Slim tools stand in holes in a varnished ash block. This part lines the mouth of each hole, guides the tool and protects the wood.

- Hole: 8 mm across, with a flat floor 22 mm below the top face.
- Tool: a 6 mm drawn shank with a 0.5 mm chamfer at its foot. It stands on the floor and is lifted out and dropped in by hand, dozens of times a day.
- The tool may lean 2 degrees at most.
- Two neighbouring tools, 25 mm apart, carry balls of 20 and 25 mm, centred 59.5 and 64.1 mm above the floor. They must keep 1 mm apart when both lean.
- A 30 N pull must not draw the part out.
- The flat top ends 7.5 mm from the centre of the outermost holes.

With thirty in each stand, 4,500 are needed a year.

Lean is play divided by guided length. A 6.2 mm bore gives 0.2 mm of play, and a 12 mm barrel with the flange gives 13 mm of straight bore: 0.9 degrees. The two balls then keep about 1.5 mm apart; a 6 mm barrel would leave only 0.5 mm.

Free-cutting brass C360 is turned from bar, tumbled and polished. At this number that avoids paying for drawing dies.

The barrel is 8.1 mm, so it is pressed 0.1 mm oversize into the wood. Its straight knurl, drawn plain, bites into the fibres. The last millimetre tapers to 7.5 mm and finds the hole. The wall is 0.95 mm. Whether it holds 30 N is to be tested.

The 10 mm flange covers the drilled edge and stops the part on the wood. It is bevelled above a 0.3 mm land, which avoids a knife edge. A 0.5 mm chamfer at the mouth leads the shank in.

The model, in FreeCAD:

```python
"""Eyelet."""

import FreeCAD as App
import Part
from FreeCAD import Vector

BORE_D = 8
EYELET_BORE, MOUTH = 6.2, 0.5  # a tip leans about 1 degree, so the large balls stay apart
FLANGE_D, FLANGE_TOP_D, FLANGE_H, FLANGE_LAND = 10, 8, 1.5, 0.3
BARREL_D, BARREL_L = BORE_D + 0.1, 12  # pressed into the wood
LEAD_L, LEAD_DROP = 1, 0.3  # lead-in of the barrel

# The barrel is straight-knurled to bite into the wood, and is drawn plain
bore, barrel, flange = EYELET_BORE / 2, BARREL_D / 2, FLANGE_D / 2
profile = [
    (bore, -BARREL_L), (barrel - LEAD_DROP, -BARREL_L), (barrel, LEAD_L - BARREL_L),
    (barrel, 0), (flange, 0), (flange, FLANGE_LAND), (FLANGE_TOP_D / 2, FLANGE_H),
    (bore + MOUTH, FLANGE_H), (bore, FLANGE_H - MOUTH),
]
wire = Part.makePolygon([Vector(r, 0, z) for r, z in profile + profile[:1]])
result = Part.Face(wire).revolve(Vector(0, 0, 0), Vector(0, 0, 1), 360)

Part.show(result)
```
